- Joins a plug pin to a sensor or cable lead inside a thermocouple socket, positive leg of type K.
- Datums: the socket's mouth, and the pin's underside, which is level with the body's joint face.
- Pin: 2.3 mm wide, 0.8 mm thick, entering 12.7 mm. A spring presses it upward with 5 N, 8.8 mm in.
- Body: a groove over the pin, 4.2 mm wide, from 0.65 to 1.3 mm high, open from the mouth to 13.5 mm. The contact is slid in from the rear, over the joint face.
- Terminal: M1.6 screw at 16.8 mm, its nut in a pocket below, a 4 mm washer above. The lead must touch the contact itself.
- The cover leaves room up to 19.2 mm from the mouth.
- Up to 450 °C in vacuum.
- 2,000 a year.

The lead, the contact and the pin must be one alloy, so this is type KP strip, cut and then bent twice. It need not be springy, because the force comes from elsewhere.

The strip is 4 mm wide and 0.5 mm thick. It lies against the groove's roof with its underside at the pin's upper face. The groove holds both edges, so the spring cannot tip it. It starts 1.5 mm behind the mouth, where a 15° bevel, 0.4 mm deep, leads the pin under it.

After 11.8 mm of straight finger, a 40° step drops 0.7 mm to a 4.2 mm pad. The pad's underside stays 0.1 mm above the joint face, so it does not scrape as it slides in, and the nut can pull up against it. A 1.8 mm hole passes the screw, and the lead is clamped straight on the pad.

The bends have an inside radius of one thickness.

The model, in build123d:

```python
"""Positive contact."""

from math import cos, radians, sin, tan
from types import SimpleNamespace
from build123d import *

BLADE_T = 0.8
BEVEL_ANGLE = 15
TERMINAL_X = 16.8
CONTACT_FROM, CONTACT_BEVEL, CONTACT_HOLE = 1.5, 0.4, 1.8
CONTACT_T, STEP_ANGLE, PAD_Z = 0.5, 40, 0.1  # the pad clears the joint face as it slides in
STEP_L = (BLADE_T - PAD_Z - 3 * CONTACT_T * (1 - cos(radians(STEP_ANGLE)))) / sin(radians(STEP_ANGLE))
CONTACT = SimpleNamespace(t=CONTACT_T, width=4, legs=(11.8, STEP_L, 4.2), bends=(-STEP_ANGLE, STEP_ANGLE))  # finger, step, pad


def bevel(x, z, depth, along, into):
    """The wedge that is ground off a strip's corner at x, z; along and into are the signs of the way to the metal."""
    with BuildPart() as wedge:
        with BuildSketch(Plane.XZ):
            Polygon((x, z), (x + along * depth / tan(radians(BEVEL_ANGLE)), z), (x, z + into * depth), align=None)
        extrude(amount=CONTACT.width, both=True)
    return wedge.part


def bent_strip(size, start, heading):
    """Straight legs, and bends with one thickness as their inside radius."""
    with BuildPart() as strip:
        with BuildSketch(Plane.XZ):
            with BuildLine():
                leg = PolarLine(start, size.legs[0], heading)
                for angle, length in zip(size.bends, size.legs[1:]):
                    bend = JernArc(leg @ 1, leg % 1, 1.5 * size.t, angle)
                    leg = PolarLine(bend @ 1, length, direction=bend % 1)
            trace(line_width=size.t)
        extrude(amount=size.width / 2, both=True)
    return strip.part


with BuildPart() as contact:
    add(bent_strip(CONTACT, (CONTACT_FROM, BLADE_T + CONTACT.t / 2), 0))
    add(bevel(CONTACT_FROM, BLADE_T, CONTACT_BEVEL, 1, 1), mode=Mode.SUBTRACT)
    with Locations((TERMINAL_X, 0)):
        Hole(CONTACT_HOLE / 2)

result = contact.part
```
